This is the lid of a pump engine's air cleaner, taken off by hand to change the filter. Heights are from the ledge of the tray that it stands on.
- Tray: ledge 132 x 92 mm. Inside it an upstand, 127 x 87 mm with 19.5 mm corners, rises 4 mm.
- Filter: 62 mm across, 31 mm in bore and 65 mm long, with a 4.5 mm foam seal at each end. It stands on the upstand; both foams are to be squeezed to 3 mm, and its top kept central.
- A 12 mm pillar in the middle has its shoulder at 75 mm. An M5 stud goes on to 91 mm.
- A wing nut presses on a thin steel dish, 47 mm wide and 5 mm deep inside, laid open side down on the lid. The dish mustn't buckle.
- Rain, petrol vapour, engine shake.
- 20,000 a year.

Polypropylene stands rain and petrol vapour, and one injection moulding gives the box, the boss and the filter's seat together. The wall is an even 2 mm, with 1.5 degrees of draft.

The inside of the roof is 75 mm above the ledge: 4 mm of upstand, 65 mm of filter and two foams at 3 mm. That is also the height of the pillar's shoulder, which takes the nut's pull, so the roof doesn't bow and the foam is never crushed further.

Below the roof hangs a ring 8 mm long and 30.4 mm across at its root. It tapers into the filter's 31 mm bore and centres it.

On top, a 12 mm boss, 4.9 mm high, fills the dish under the nut and keeps it from buckling. The mould's gate is on this boss, where the dish hides its scar. The skirt drops over the tray's upstand with 0.3 to 0.4 mm a side.

The model, in FreeCAD:

```python
"""Cleaner cover. The tray's ledge is at z = 4, so heights here are 4 mm more than from the ledge."""

from math import cos, hypot, radians, tan
import FreeCAD as App
import Part
from FreeCAD import Vector

M5_CLEAR = 5.5
DRAFT = 1.5
TRIM_Z = 4
CLEANER_PLAN = (128, 88, 20)
CLEANER_SHAPE = ((65, 1.5, 10), (14, 30, 4))
CLEANER_T = 2
CLEANER_H = CLEANER_SHAPE[0][0] + CLEANER_SHAPE[1][0]
DISH_SHAPE = (5, 45, 4)
DISH_Z = CLEANER_H + CLEANER_T
PILLAR_D = 12
DISH_BOSS_L = DISH_SHAPE[0] - 0.1
FILTER_BORE, FILTER_SPIGOT_L, FILTER_SPIGOT_T = 31, 8, 1.6


def lean(length, angle):
    return abs(length) * tan(radians(angle))


def oblong(length, width, radius, inset, z):
    x, y = length / 2 - radius, width / 2 - radius
    centres = [(x, y), (-x, y), (-x, -y), (x, -y)]
    arcs = [
        Part.makeCircle(radius - inset, Vector(cx, cy, z), Vector(0, 0, 1), 90 * i, 90 * i + 90)
        for i, (cx, cy) in enumerate(centres)
    ]
    edges = []
    for i, arc in enumerate(arcs):
        following = arcs[(i + 1) % 4]
        edges += [arc, Part.makeLine(arc.Vertexes[-1].Point, following.Vertexes[0].Point)]
    return Part.Wire(edges)


def edges_at(shape, z):
    return [e for e in shape.Edges if all(abs(v.Z - z) < 0.01 for v in e.Vertexes)]


def box_punch(plan, wall, roof, skin=0):
    """A rounded box with a sloping roof."""
    rise, slope, radius = wall
    roof_rise, roof_slope, roof_radius = roof
    # the skin is measured square to each face, these are its widths in plan
    wall_skin = skin / cos(radians(slope))
    roof_skin = skin / cos(radians(roof_slope))
    eaves = rise + (roof_skin - wall_skin) / (lean(1, roof_slope) - lean(1, slope))
    top = rise + roof_rise + skin
    top_inset = lean(rise, slope) + lean(top - rise, roof_slope) - roof_skin
    punch = Part.makeLoft(
        [
            oblong(*plan, lean(TRIM_Z, slope) - wall_skin, TRIM_Z),
            oblong(*plan, lean(eaves, slope) - wall_skin, eaves),
            oblong(*plan, top_inset, top),
        ],
        True,
        True,
    )
    punch = punch.makeFillet(radius + skin, edges_at(punch, eaves))
    punch = punch.makeFillet(roof_radius + skin, edges_at(punch, top))
    return punch.Solids[0]


def filter_spigot():
    """Centres one end of the filter"""
    r, t = FILTER_BORE / 2 - 0.3, FILTER_SPIGOT_T
    profile = Part.makePolygon([
        Vector(r - t - 0.2, 0, CLEANER_H),
        Vector(r, 0, CLEANER_H),
        Vector(r - 0.8, 0, CLEANER_H - FILTER_SPIGOT_L),
        Vector(r - t, 0, CLEANER_H - FILTER_SPIGOT_L),
        Vector(r - t - 0.2, 0, CLEANER_H),
    ])
    return Part.Face(profile).revolve(Vector(0, 0, 0), Vector(0, 0, 1), 360)


# bears the wing nut under the dish
pillar = Part.makeCone(
    PILLAR_D / 2,
    PILLAR_D / 2 - lean(DISH_BOSS_L, DRAFT),
    DISH_BOSS_L,
    Vector(0, 0, DISH_Z),
)

cover = box_punch(CLEANER_PLAN, *CLEANER_SHAPE, CLEANER_T)
cover = cover.cut(box_punch(CLEANER_PLAN, *CLEANER_SHAPE))
cover = cover.multiFuse([pillar, filter_spigot()]).removeSplitter()

# both circles at the root of the spigot
root = [
    e for e in edges_at(cover, CLEANER_H)
    if hypot(e.CenterOfMass.x, e.CenterOfMass.y) < 1
]
cover = cover.makeFillet(0.6, root)
cover = cover.cut(Part.makeCylinder(M5_CLEAR / 2, DISH_Z + DISH_BOSS_L + 1))

result = cover
Part.show(result)
```
